Four safety scanners hang upside down beneath a mobile robot's chassis and watch the floor around it. Each needs a bracket; that makes 800 a year.

Positions count down from the chassis's underside, and sideways from the scanner's centreline.

- The scanner weighs 650 g. Its body is 80 mm wide and 80 mm deep, and must hang from 16 to 58 mm down. The optical window begins at 58 mm and must stay clear.
- Its flat back has two M4 threads, 8 mm deep, 28 mm to each side and 48 mm down.
- Plugs enter the back through a field 30 x 14 mm with 5 mm corners, centred 28 mm down.
- The chassis is 15 mm steel and can be tapped from below behind the scanner. At the tightest place it ends 38 mm to one side.
- Shock from door sills: 32 N downward, five times the scanner's weight.
- Floor dust and damp mopping.

An angle does the job: one leg flat on the scanner's back, the other on the chassis. It is laser cut from 3 mm 5052 sheet and bent once with a 3 mm inside radius. This alloy takes the bend and damp floors without cracking or rust, and no tool has to be paid for.

The width is 74 mm, 1 mm inside the chassis edge at the tightest place. The upright leg ends 56 mm down, 2 mm short of the optical window. A 30 x 14 mm opening passes the plugs.

That opening leaves 44 mm of sheet, the weakest section of the leg. The shock acts at the scanner's middle, 41.5 mm from the sheet's centre: 32 × 41.5 = 1,330 N mm, over 44 × 3²/6 = 66 mm³, is 20 MPa.

The foot is 32 mm long. Its two M4 screws stand 22 mm behind the scanner, where a key reaches them from below.

The model, in FreeCAD:

```python
"""Scanner bracket. Like its scanner, it is drawn standing on the chassis's underside."""

import math
import FreeCAD as App
import Part
from FreeCAD import Vector

CLEARANCE = {2.5: 2.9, 3: 3.4, 4: 4.5, 5: 5.5, 6: 6.6, 8: 9, 10: 11}
SCANNER, SCANNER_BODY, SCANNER_DROP, SCANNER_SOCKETS = (80, 80, 80), 42, 16, (30, 14, 28)  # the sockets' window, and how far it lies under the chassis
BRACKET_T = 3


def holes(points, d, depth, direction):
    return [Part.makeCylinder(d / 2, depth, point, direction) for point in points]


def pocket(corner, length, width, radius, depth):
    """A rounded rectangle, length along X and width along Z, sunk along Y."""
    box = Part.makeBox(length, depth, width, corner)
    return box.makeFillet(radius, [e for e in box.Edges if e.BoundBox.YLength > depth / 2])


def bend_radius(thickness):
    return thickness * (1.5 if thickness > 4 else 1)


def folded(x, back, top, front, thickness):
    """The edge view of a bent sheet: up from (back, 0) to the top, and out to the front."""
    inner = bend_radius(thickness)
    outer = inner + thickness
    y, z = back + outer, outer  # the bend's centre
    diagonal = math.sqrt(0.5)

    def line(a, b):
        return Part.LineSegment(Vector(x, *a), Vector(x, *b)).toShape()

    def bend(radius, a, b):
        middle = Vector(x, y - radius * diagonal, z - radius * diagonal)
        return Part.Arc(Vector(x, *a), middle, Vector(x, *b)).toShape()

    return Part.Face(Part.Wire([
        line((back, top), (back, z)),
        bend(outer, (back, z), (y, 0)),
        line((y, 0), (front, 0)),
        line((front, 0), (front, thickness)),
        line((front, thickness), (y, thickness)),
        bend(inner, (y, thickness), (back + thickness, z)),
        line((back + thickness, z), (back + thickness, top)),
        line((back + thickness, top), (back, top)),
    ]))


def mirrored(points):
    return [Vector(side * x, y, z) for x, y, z in points for side in (1, -1)]


back, (*window, down) = SCANNER[1] / 2, SCANNER_SOCKETS
SCANNER_FOOT = mirrored([(14, back + 22, 0)])
SCANNER_SCREWS = mirrored([(28, back, SCANNER_DROP + SCANNER_BODY - 10)])

half_width = SCANNER[0] / 2 - 3
profile = folded(-half_width, back, SCANNER_DROP + SCANNER_BODY - 2, back + 32, BRACKET_T)
bracket = profile.extrude(Vector(2 * half_width, 0, 0))
bracket = bracket.cut([
    *holes(SCANNER_FOOT, CLEARANCE[4], BRACKET_T, Vector(0, 0, 1)),
    *holes(SCANNER_SCREWS, CLEARANCE[4], BRACKET_T, Vector(0, 1, 0)),
    pocket(Vector(-window[0] / 2, back, down - window[1] / 2), *window, 5, BRACKET_T),
])

result = bracket
Part.show(result)
```
